Please design the upper shell of a round floor robot, 60,000 a year. Datum: robot centre, floor; front is −y, left +x; mm.
- Chassis rim: height 33, radius 157.5 ahead of y = 44, 165 behind. Six towers, seats 7 wide at 60, bring 3 mm screws from below at (±62, −122), (±146, 2), (±118, 84).
- Top disc: 301 across, 2.2 thick, taped flush at 82. The bumper's top slides over the shell's front edge.
- Bumper bosses: 6.4 wide, radius 158.8, at ±40° and ±72°, up to 39; they move 4 back, 2.5 sideways.
- Bin: 184.4 wide, enters from behind to y = 58, up to 77.6; its lid hinge reaches on to y = 48.7, at heights 71 to 76. Its hook, 157 to 160.5 behind centre, rises to 79.8.
- Laser and switches face ahead, 173 wide, below 64.
- Sensor screws: 2.6 mm, height 60, radius 140.5, at ±15° and 52° right. The sensors, 12 wide, hang below 60 and look outward.
- Button board screws: 2.6 mm, at (±14.5, −78), height 74.5; 11 mm buttons at y −64.5, −91.5.
- Rocker switch: 19 × 12.7, 114° left, from height 34.5.

Lifting load: 32 N.

Many openings in one visible shell at this volume call for an injection moulding, in ABS.

The deck's underside is at 78 and its top at 79.8, so the 2.2 mm disc ends flush at 82. That leaves a 1.8 mm deck, which ribs 1.2 mm thick stiffen across its middle and ahead of the bin. The skirt is 2 mm thick with 0.6° of draft.

Every opening in the skirt, for bin, bumper bosses, laser, side sensor and switch, runs down to the lower rim. The core can then form them all in a straight draw, without slides.

Six bosses, 6.6 mm wide with 2.4 mm pilots, hang from the deck to meet the towers at 60. The lifting load is only about 5 N on each. Smaller bosses carry the sensors and the button board.

Behind the disc, a groove under the raised rim gives the bin's hook its hold. A 2.5 mm chamfer finishes the top edge.

The part in build123d (millimetres):

```python
"""Upper housing."""

from math import cos, radians, sin, tan
from build123d import *

def both(x, y):
    return [(x, y), (-x, y)]


def polar(angle, r, about=(0, 0)):
    return (about[0] + r * cos(radians(angle)), about[1] + r * sin(radians(angle)))


def rim(angle, r):
    """A place on the robot's plan; the angle counts from straight ahead toward the left."""
    return polar(angle - 90, r)


WALL, DRAFT = 2, 0.6
SMALL, LARGE = 2.6, 3  # thread-forming screws
R, TOP = 165, 82
SEAM = 33  # between chassis and upper housing
DECK, LEDGE = 78, 79.8
INNER_R, REAR_Y = 157.5, 44  # the body steps in behind the bumper
EDGE = 2.5  # chamfer round the top
PLATE_R = 150.5
TOWERS, TOWER_TOP = both(62, -122) + both(146, 2) + both(118, 84), 60
ISLAND_Y = -78
BUTTON_D, BUTTON_PITCH = 11, 27
BUTTONS = [(0, ISLAND_Y + way * BUTTON_PITCH / 2) for way in (1, -1)]
KEY_BOARD_TOP = 74.5
KEY_SCREWS = both(14.5, ISLAND_Y)
BUMPER_TRAVEL = 4
BAND_HIGH = 69
STRIP_BOSSES, STRIP_BOSS_D, STRIP_BOSS_TOP = [rim(a, 158.8) for a in (-72, -40, 40, 72)], 6.4, 39
BUMPER_SIDE = 2.5
EYES, EYE_R, EYE_Z = (15, -15, -52), 150, 60  # two dock receivers and the wall sensor
EYE_W = 12
EYE_EAR = 9.5
ROCKER_ANGLE, ROCKER_W, ROCKER_H, ROCKER_SUNK, ROCKER_SILL = 114, 19, 12.7, 5, 1.5  # it lies in a recess, clear of furniture
BIN_X = 92.2
BIN_Y = 58
BAY_X = BIN_X + 0.3
LATCH_Y = (148, 161)


def disc(d, *spots):
    with BuildSketch() as sketch:
        with Locations(*(spots or [(0, 0)])):
            Circle(d / 2)
    return sketch.sketch


def rect(x0, x1, y0, y1, r=0):
    with BuildSketch() as sketch:
        with Locations(((x0 + x1) / 2, (y0 + y1) / 2)):
            Rectangle(abs(x1 - x0), abs(y1 - y0))
        if r:
            fillet(sketch.vertices(), r)
    return sketch.sketch


def oblong(w, h, at=(0, 0), r=0):
    return rect(at[0] - w / 2, at[0] + w / 2, at[1] - h / 2, at[1] + h / 2, r)


def polygon(*points):
    turning = sum(a[0] * b[1] - a[1] * b[0] for a, b in zip(points, points[1:] + points[:1]))
    with BuildSketch() as sketch:
        Polygon(*(points if turning > 0 else points[::-1]), align=None)
    return sketch.sketch


def prism(sketch, z0, z1, draft=DRAFT, on=Plane.XY):
    """The sketch, true to size at z0, extruded to z1 and narrowing that way by the draft."""
    start = on.offset(z0)
    way = start.z_dir * (1 if z1 > z0 else -1)
    with BuildPart() as part:
        for face in (start * sketch).faces():
            body = extrude(face, amount=abs(z1 - z0), dir=way, mode=Mode.PRIVATE).solid()
            sides = [f for f in body.faces() if abs(f.normal_at().dot(way)) < 0.5]
            add(body.draft(sides, Plane(start.origin, z_dir=way), draft) if draft else body)
    return part.part


def turned(*profile):
    """A profile of (radius, height) revolved about z."""
    with BuildPart() as part:
        revolve(Plane.XZ * polygon(*profile), Axis.Z)
    return part.part


def pad(*args, **kwargs):
    add(prism(*args, **kwargs))


def pocket(*args, **kwargs):
    add(prism(*args, **kwargs), mode=Mode.SUBTRACT)


def rib(sketch, top, root, above=None):
    """A feature that is true to size at its top and grows toward its root, which stays out of the solid named."""
    body = prism(sketch, top, root, -DRAFT)
    add(body - above if above else body)


def pilots(spots, mouth, end, screw=SMALL, on=Plane.XY):
    pocket(disc(0.8 * screw, *spots), mouth, end, on=on)


def facing(angle, r, z=0):
    """A place on the robot's rim whose y axis looks outward."""
    return Pos(*rim(angle, r), z) * Rot(0, 0, angle + 180)


FAR = 400
EYE_SEATS = [rim(angle, EYE_R - EYE_EAR) for angle in EYES]
ROCKER_PLACE = facing(ROCKER_ANGLE, R - ROCKER_SUNK, SEAM + ROCKER_SILL)


def body_plan(inset):
    return disc(2 * (INNER_R - inset)) + (disc(2 * (R - inset)) & rect(-FAR, FAR, REAR_Y + inset, FAR))


def boss_ways(z0, z1):
    """Room for the bumper's bosses over its travel."""
    r = STRIP_BOSS_D / 2 + 0.6
    return [prism(rect(x - r - BUMPER_SIDE, x + r + BUMPER_SIDE, y - 16, y + r + BUMPER_TRAVEL + 0.3, r), z0, z1) for x, y in STRIP_BOSSES]


def housing_notches():
    """Openings in the skirt: the bin's bay, the sensors, the bumper's bosses and the power switch."""
    bay = prism(rect(-BAY_X, BAY_X, BIN_Y - 1, R + 5), DECK, SEAM - 1, -DRAFT)
    front = prism(rect(-88, 88, -R, -120), BAND_HIGH - 2, SEAM - 1, -DRAFT)
    wall_eye = facing(EYES[2], INNER_R) * prism(oblong(EYE_W + 2, 10), EYE_Z + 1, SEAM - 1, -DRAFT)
    recess = prism(rect(-ROCKER_W / 2 - 1.6, ROCKER_W / 2 + 1.6, 1, 9), ROCKER_H + 2, -ROCKER_SILL - 1, -DRAFT)
    rocker = ROCKER_PLACE * (recess + prism(oblong(ROCKER_W + 0.2, 8), ROCKER_H + 0.1, -ROCKER_SILL - 1, -DRAFT))
    return [bay, front, wall_eye, rocker, *boss_ways(SEAM - 1, STRIP_BOSS_TOP + 0.3)]


shoulder = R - (TOP - SEAM) * tan(radians(DRAFT)) - EDGE
with BuildPart() as part:
    pad(body_plan(0), SEAM, TOP)
    add(turned((shoulder, TOP), (shoulder + 2 * EDGE, TOP - 2 * EDGE), (shoulder + 2 * EDGE, TOP)), mode=Mode.SUBTRACT)
    pocket(disc(2 * PLATE_R + 0.6) + rect(-FAR, FAR, -FAR, REAR_Y + 0.6), LEDGE, TOP + 1, 0)
    # Inside
    pocket(body_plan(WALL), SEAM, DECK)
    bay_walls = [oblong(WALL + 2, FAR, (side * (BAY_X + WALL / 2), 0)) for side in (1, -1)]
    over_rocker = facing(ROCKER_ANGLE, R - ROCKER_SUNK) * oblong(ROCKER_W + 10, 20)
    pocket(((disc(2 * LATCH_Y[1] - 1) - disc(2 * (PLATE_R + WALL + 0.3))) & rect(-FAR, FAR, REAR_Y + 4, FAR)) - bay_walls - over_rocker, DECK, TOP - WALL, 0)
    for side in (1, -1):
        rib(rect(side * (BAY_X - 1), side * (BAY_X + WALL + 0.2), BIN_Y, R) & disc(2 * R - 3), SEAM, DECK + 1)
        rib(rect(side * 22, side * 140, -30, -28.8), DECK - 3, DECK + 1)
    rib(rect(-140, 140, 42, 43.2), DECK - 5, DECK + 1)
    half = ROCKER_W / 2 + 2.4
    niche = rect(-half - 1.4, half + 1.4, -WALL, ROCKER_SUNK - 1.8) - rect(-half, half, -0.2, ROCKER_SUNK)
    rib(facing(ROCKER_ANGLE, R - ROCKER_SUNK) * niche, SEAM, DECK + 1)
    add(housing_notches(), mode=Mode.SUBTRACT)
    rib(disc(2.2 * LARGE, *TOWERS), TOWER_TOP, DECK + 1)
    pilots(TOWERS, TOWER_TOP, DECK, LARGE)
    rib(disc(2.2 * SMALL, *EYE_SEATS), EYE_Z, DECK + 1)
    pilots(EYE_SEATS, EYE_Z, DECK)
    rib(disc(2.2 * SMALL, *KEY_SCREWS), KEY_BOARD_TOP, DECK + 1)
    pilots(KEY_SCREWS, KEY_BOARD_TOP, LEDGE + 1)
    pocket(disc(BUTTON_D + 1, *BUTTONS), DECK, LEDGE, 0)

result = part.part
```
